- A robot's face visor is held by four magnets and pulled off with a suction cup. This part, fixed in the head behind each magnet, is what the magnet grips.
- Magnet: 10 mm diameter, 2 thick, in the visor. Its free face lies 2.1 mm below the inside of the skin.
- Head shell: 3 mm ABS, flush with the visor. Its opening is cut straight back through the slanting skin; on the inside its edge is about 21 mm from the centre of an upper magnet, and 24 mm from that of a lower one.
- From the magnet outward the shell's inside falls away with a radius of about 110 mm.
- Pull: up to 10 N at each magnet, each time the visor comes off.
- Dry, indoors.
- Yearly need: 1,200.

The magnet needs iron to hold, so the tab is mild steel, 2 mm thick. It has to reach from the shell's inside, past the opening's edge, to the magnet.

The tab is a strip 10 mm wide, as wide as the magnet. Its 28 mm arm lies flat under the magnet. With the bend about 20 mm from the magnet's centre, the arm still runs 3 mm past the magnet's far edge. Beyond the bend an 11 mm foot is glued to the shell; at the lower magnets its first 4 mm still lie behind the visor, and the outer 7 mm are glued. The skin there slopes between about 11° and 17° from the arm, so I bend the foot by 13°, and adhesive takes up the rest.

Pulling the visor off bends the strip over the shell's edge, at a lower magnet with 10 × 24 = 240 N mm. Over 6.7 mm³ that is 36 MPa, so it springs back. The 7 mm of bond is drawn with about 3 MPa at the foot's tip, which a methacrylate adhesive for ABS and metal bears.

Laser cutting and one bend make it. Tumbling takes off the burrs, and zinc plating keeps rust from the face.

The model, in build123d:

```python
"""Visor tab. x = 0 is its bend."""

import math
from build123d import *

VISOR_TAB, VISOR_TAB_FOOT, VISOR_TAB_BEND = (28, 10, 2), 11, 13                   # the foot follows the head's curve


def rounded(points):
    """A polygon of (x, y, corner radius) points."""
    with BuildSketch() as shape:
        Polygon(*[p[:2] for p in points], align=None)
        for x, y, r in points:
            if r:
                fillet(shape.vertices().sort_by_distance((x, y, 0))[0], r)
    return shape.sketch


def folded(path, t, r):
    """The section of a sheet whose middle follows the path, with inside radius r."""
    path = [Vector(p) for p in path]
    ways = [(b - a).normalized() for a, b in zip(path, path[1:])]
    edges = {1: [], -1: []}
    for k, point in enumerate(path):
        a, b = ways[max(k - 1, 0)], ways[min(k, len(ways) - 1)]
        turn, left = a.cross(b).Z, Vector(-a.Y - b.Y, a.X + b.X) / (1 + a.dot(b))
        for side, edge in edges.items():
            corner = point + left * (side * t / 2)
            edge.append((corner.X, corner.Y, 0 if abs(turn) < 1e-6 else r if turn * side > 0 else r + t))
    return rounded(edges[-1] + edges[1][::-1])


def radial(angle):
    return math.cos(math.radians(angle)), math.sin(math.radians(angle)), 0


(long, wide, thick), (along, drop, _) = VISOR_TAB, radial(-VISOR_TAB_BEND)
with BuildPart() as tab:
    with BuildSketch(Plane.XZ):
        add(folded([(-long, -thick / 2), (0, -thick / 2), (VISOR_TAB_FOOT * along, VISOR_TAB_FOOT * drop - thick / 2)], thick, thick))
    extrude(amount=wide / 2, both=True)

result = tab.part
```
